Under the middle pad of a robotic finger, the cover has an opening 13.4 mm wide. This part fills it and supports the pad. Points are (y, z) from the middle joint: y toward the back, z along the finger.

- Outer face: flush with the cover, from (−9.8, 6.5) to (−8.7, 22.6).
- Behind it, the metal link has a flat front at y = −2.4, 6.6 wide, from z = 10.5 to 23, with an M1.6 thread at z = 17.
- Grip: up to 37.5 N anywhere on the pad.
- At full curl a drive link 3 mm wide passes close under the root end; at the plate its edge reaches z = 5.9.
- The pad is bonded on afterwards, so nothing may stand out of the face.
- Number needed: 160 a year.

A plain plate would hang from its edges and sag under the pad. This one stands on the metal link.

The plate is 1.2 mm thick and 12.8 wide, with 0.3 mm of air on each side in the opening. Behind it a rib 6 mm wide runs along its length and rests on the link's flat front from z = 10.5 to 21. That is about 60 mm² of contact, so 37.5 N presses with 0.6 MPa. A wider rib would overhang the 6.6 mm link.

One M1.6 screw at z = 17 holds it. The head sinks deep into the rib, with 2 mm of plastic under it, and the pad covers the hole. The price is that the pad must be peeled off to reach the screw.

A notch 3.8 wide in the root edge, up to z = 7, clears the drive link by 1.1 mm, and by 0.4 mm on each side. Plate and rib are printed together in PA12.

The part in CadQuery (millimetres):

```python
"""Pad plate."""

import cadquery as cq

MIDDLE = 32
THUMB_MIDDLE = 44
LINK_W = 3
BODY_FRONT = -2.4
BODY_FLAT = 10.5
PLATE_SCREW = {MIDDLE: 17, THUMB_MIDDLE: 24}
MINI_CLEAR = 1.8
MINI_SINK = 2.8
WALL = 1.2
MIDDLE_FACE = {MIDDLE: ((-9.8, 6.5), (-8.7, 22.6)), THUMB_MIDDLE: ((-9.8, 6.5), (-7.4, 34))}
PLATE_HALF = 6.4
PLATE_RIB = (3, 1, 11)  # under the middle pad: half width, its start from the plate's root, its end from the end joint


def on_face(face, z):
    """The y of a slanted face, given by two points, at height z."""
    (y0, z0), (y1, z1) = face
    return y0 + (y1 - y0) * (z - z0) / (z1 - z0)


FAR = 200
length = MIDDLE

(y0, z0), (y1, z1) = MIDDLE_FACE[length]
z, (half, start, short) = PLATE_SCREW[length], PLATE_RIB
end = length - short

plate = (
    cq.Workplane("YZ")
    .polyline([(y0, z0), (y0 + WALL, z0), (y1 + WALL, z1), (y1, z1)])
    .close()
    .extrude(PLATE_HALF, both=True)
)
rib = (
    cq.Workplane("YZ")
    .polyline(
        [(on_face(MIDDLE_FACE[length], at) + WALL / 2, at) for at in (end, z0 + start)]
        + [(BODY_FRONT, BODY_FLAT), (BODY_FRONT, end)]
    )
    .close()
    .extrude(half, both=True)
)
# for the drive link at full curl
slot = (
    cq.Workplane("XZ")
    .center(0, (z0 + 0.5) / 2)
    .rect(LINK_W + 2 * 0.4, z0 + 0.5)
    .extrude(FAR, both=True)
)
screw = cq.Workplane("XZ", origin=(0, 0, z)).circle(MINI_CLEAR / 2).extrude(FAR, both=True)
sink = cq.Workplane("XZ", origin=(0, BODY_FRONT - 2, z)).circle(MINI_SINK / 2).extrude(FAR)

result = plate.union(rib).cut(slot).cut(screw).cut(sink)
```
